- Closes a motor's drum and carries its driver. Distances run rearward from the drum's end; 0° and +x point to the middle of the gap that the ribs leave for the leads, and angles count anticlockwise seen from the motor.
- Drum: 98 mm outside, 89 mm bore at seven ribs, M2 threads at 46.5 mm radius, every 45° except 0°.
- Rotor: turns inside the drum. Its hub, 85.6 mm across, ends 1.3 mm ahead of the drum's end; its yoke, 88 mm across, ends 3.3 mm ahead.
- Counting wheel: 32.7 mm across, centred 18 mm out at 270°, reaching 0.6 mm. Its bearing, 8 × 3 mm, starts at 1.0 mm.
- Magnet holder on the axis: 7.6 mm across, passes through. The plate is fitted 2.4 mm toward 270°, slid onto the axis while still 3.2 mm behind its seat, then pushed home.
- Lead duct: rests at 1.9 mm; two 4.4 mm pegs at x 21.5, y ±7.5 reach to 3.5 mm and take 2 mm tapping screws from behind; plug 23.4 × 5.4 mm at x 30.5.
- Board: at 9.0 mm, four M2 screws on a 36 mm square. Capacitors, 25 × 20 mm, centred 19 mm out at 90°, reach forward to 1.0 mm.
- Cover: 73.9 mm, four diagonal M2.5 screws at 34 mm radius.
- 1,500 a year.

Nearly everything behind the motor refers to this plate, so it is turned from 6061-T6 bar and milled from both sides, then black-anodised.

The rim is 3.5 mm thick, but the floor only 1.2 mm, which makes room for wheel and duct. Seven lugs carry what is left of the 88.94 mm spigot and meet the drum's ribs. The screw heads sit in notches open to the rim.

A boss holds the wheel's bearing in an 8.03 mm seat against a 6.8 mm lip. Four posts, 5.9 mm tall, carry the board. The capacitors reach further forward than the floor, so they get a window. The centre hole is 13 mm, which leaves 2.7 mm round the magnet holder for the 2.4 mm slide, and the plug's slot is lengthened by the same 2.4 mm. A 0.4 mm recess centres the cover.

The model, in CadQuery:

```python
"""Rear plate. The drum's end is at z = -29.5, and rearward is -z."""

from math import cos, hypot, radians, sin, tan
import cadquery as cq

DRUM_D = 98
DRUM_END = -29.5
STATIONS = 8
STATION = 360 / STATIONS
LEAD_IN = 0.3
PLATE_SCREW_CLEARANCE = 2.4
COVER_SCREW_D = 2.5
BOARD_SCREW_D = 2
DUCT_SCREW_CLEARANCE = 2.2
WALL_D = 95
RIB_D = 89
SMALL_OUTSIDE, SMALL_WIDTH, SMALL_FRONT = 8, 3, -30.5  # MR83-ZZ
PLATE_BACK, SCREW_R, NOTCH_W, NOTCH_Z = -33, 46.5, 5.5, -30.5
SCREW_ANGLES = [k * STATION for k in range(1, STATIONS)]  # the motor leads take the eighth station
SPIGOT_Z, SPIGOT_BORE, PLATE_FRONT, PLATE_FLOOR, SEAT_Z = -28, 86.6, -28.8, -31.4, -32.6
LUG_R, PLATE_CORNER, NUT_BOSS_D, CENTRE_HOLE_D = 4, 3.5, 5.5, 13
WHEEL_BOSS_D, WHEEL_BOSS_BACK, WHEEL_LIP_D, SMALL_SEAT_D = 11, -34.2, 6.8, SMALL_OUTSIDE + 0.03
PLATE_SHIFT = 2.4
DUCT_PLAY = 0.25
PEG_X = 21.5
PEG_PITCH = 15
PEG_D = 4.4
PEG_BACK = -33
PEG_BOSS_D = 6.6
PEGS, PEG_SEAT_D = [(PEG_X, side * PEG_PITCH / 2) for side in (-1, 1)], PEG_D + 0.2
WAYS = 5
PLUG_X = 30.5
PLUG_PITCH = 4.5
PLUG_W = 5.4
PLUG_L = PLUG_PITCH * (WAYS - 1)
GEAR_MODULE, PINION_TEETH, WHEEL_TEETH = 0.3, 12, 108
WHEEL_AT = (0, -GEAR_MODULE * (PINION_TEETH + WHEEL_TEETH) / 2)
COVER_D = 74
COVER_SCREWS, COVER_TURN = 4, 45
COVER_SCREW_R = 34
BOARD_Z = -38.5
BOARD_PITCH = 36
BOARD_POST_D = 4.6
CANS, CAN_PITCH, CAN_D, CAN_L, CAN_Y, CAN_NECK = 3, 8.5, 8, 20, -30.5, 1.5  # the DC link's capacitors, lying
CAN_ROOM = 1
CAN_ROOM_CORNER = 2.7
DRILL_POINT, MOUTH = 140, 0.2
BOARD_THREAD = (BOARD_SCREW_D, 4.2, 1.6, 5)  # d, depth, drill, drilled


def polar(r, angle):
    return r * cos(radians(angle)), r * sin(radians(angle))


PLATE_OUTSIDE = [(RIB_D - 0.06, SPIGOT_Z, LEAD_IN), (RIB_D - 0.06, DRUM_END), (DRUM_D, DRUM_END, 0.2), (DRUM_D, PLATE_BACK, 0.5)]
PLATE_RECESS = [(COVER_D, PLATE_BACK), (COVER_D, SEAT_Z)]


def chamfered(outline):
    """The corners (diameter, z) of a closed turned outline, with its chamfers worked in."""
    corners = []
    for k, (d, z, *chamfer_) in enumerate(outline):
        if not chamfer_:
            corners.append((d, z))
            continue
        for d2, z2, *_ in (outline[k - 1], outline[(k + 1) % len(outline)]):
            share = chamfer_[0] / hypot((d2 - d) / 2, z2 - z)
            corners.append((d + (d2 - d) * share, z + (z2 - z) * share))
    return corners


def turned(outline):
    points = [(d / 2, z) for d, z in chamfered(outline)]
    return cq.Workplane("XZ").polyline(points).close().revolve(360, (0, 0, 0), (0, 1, 0))


def blind(d, depth, drill, drilled):
    """A tapped or reamed blind hole down from z = 0, with its mouth and the drill's point."""
    point = drill / 2 / tan(radians(DRILL_POINT / 2))
    return turned([(0, 0), (d + 2 * MOUTH, 0), (d, -MOUTH), (d, -depth), (drill, -depth),
                   (drill, -drilled), (0, -drilled - point)])


def front(z):
    return cq.Workplane("XY", origin=(0, 0, z))


def back(z):
    """The plane at z, looking toward the rear."""
    return cq.Workplane(cq.Plane(origin=(0, 0, z), xDir=(1, 0, 0), normal=(0, 0, -1)))


def edge_notches(r, width, depth):
    """Seats for the screw heads at radius r, open to the rim."""
    return (
        front(NOTCH_Z)
        .polarArray(r + width / 2, STATION, STATION, STATIONS - 1, fill=False)
        .slot2D(2 * width, width)
        .extrude(-depth)
    )


def plate_windows():
    """Openings for the rotor's magnet, the motor plug and the capacitors."""
    depth = SEAT_Z - PLATE_FLOOR
    plug_w = PLUG_W + 2 * DUCT_PLAY
    magnet = front(PLATE_FLOOR).circle(CENTRE_HOLE_D / 2).extrude(depth)
    plug = (
        front(PLATE_FLOOR)
        .center(PLUG_X, PLATE_SHIFT / 2)
        .slot2D(PLUG_L + PLATE_SHIFT + plug_w, plug_w, 90)
        .extrude(depth)
    )
    cans = (
        front(PLATE_FLOOR)
        .center(0, -CAN_Y - CAN_NECK - CAN_L / 2)
        .rect((CANS - 1) * CAN_PITCH + CAN_D + 2 * CAN_ROOM, CAN_L + 2 * CAN_ROOM)
        .extrude(depth)
        .edges("|Z")
        .fillet(CAN_ROOM_CORNER)
    )
    return magnet.union(plug).union(cans)


def plate_pocket():
    depth = SPIGOT_Z - PLATE_FLOOR
    lugs = (
        front(PLATE_FLOOR)
        .polarArray(SCREW_R, STATION, STATION, STATIONS - 1, fill=False)
        .circle(LUG_R)
        .extrude(depth)
    )
    nut_bosses = (
        front(PLATE_FLOOR)
        .polarArray(COVER_SCREW_R, COVER_TURN, 360, COVER_SCREWS)
        .circle(NUT_BOSS_D / 2)
        .extrude(depth)
    )
    return (
        front(PLATE_FLOOR)
        .circle(WALL_D / 2)
        .extrude(depth)
        .cut(lugs)
        .edges("|Z")
        .filter(lambda e: abs(e.Center().y) > 1 and hypot(e.Center().x, e.Center().y) > WALL_D / 2 - 0.1)
        .fillet(PLATE_CORNER)
        .cut(nut_bosses)
    )


plate = turned([(0, PLATE_FRONT), (SPIGOT_BORE, PLATE_FRONT), (SPIGOT_BORE, SPIGOT_Z), *PLATE_OUTSIDE, *PLATE_RECESS, (0, SEAT_Z)])
plate = plate.cut(plate_pocket())

# posts for the board
plate = plate.union(
    front(SEAT_Z).rarray(BOARD_PITCH, BOARD_PITCH, 2, 2).circle(BOARD_POST_D / 2).extrude(BOARD_Z - SEAT_Z)
)

# seat of the encoder wheel's bearing
plate = plate.union(
    front(SMALL_FRONT).pushPoints([WHEEL_AT]).circle(WHEEL_BOSS_D / 2).extrude(WHEEL_BOSS_BACK - SMALL_FRONT)
)
plate = (
    plate.copyWorkplane(front(SMALL_FRONT))
    .pushPoints([WHEEL_AT])
    .cskHole(SMALL_SEAT_D, SMALL_SEAT_D + 2 * MOUTH, 90, depth=SMALL_WIDTH)
)
plate = plate.copyWorkplane(front(SMALL_FRONT)).pushPoints([WHEEL_AT]).hole(WHEEL_LIP_D)

# seats of the duct's pegs
plate = plate.union(
    front(SEAT_Z).center(PEG_X, 0).slot2D(PEG_PITCH + PEG_BOSS_D, PEG_BOSS_D, 90).extrude(WHEEL_BOSS_BACK - SEAT_Z)
)
plate = (
    plate.copyWorkplane(front(PLATE_FLOOR))
    .pushPoints(PEGS)
    .cboreHole(DUCT_SCREW_CLEARANCE, PEG_SEAT_D, PLATE_FLOOR - PEG_BACK)
)

plate = plate.cut(plate_windows())
plate = plate.cut(edge_notches(SCREW_R, NOTCH_W, NOTCH_Z - PLATE_BACK))
plate = (
    plate.copyWorkplane(front(DRUM_END))
    .pushPoints([polar(SCREW_R, a) for a in SCREW_ANGLES])
    .hole(PLATE_SCREW_CLEARANCE)
)
plate = (
    plate.copyWorkplane(front(PLATE_FRONT))
    .polarArray(COVER_SCREW_R, COVER_TURN, 360, COVER_SCREWS)
    .hole(COVER_SCREW_D)
)

board_thread = blind(*BOARD_THREAD).val()
plate = plate.cut(
    back(BOARD_Z).rarray(BOARD_PITCH, BOARD_PITCH, 2, 2).eachpoint(lambda loc: board_thread.moved(loc), True)
)

result = plate
```
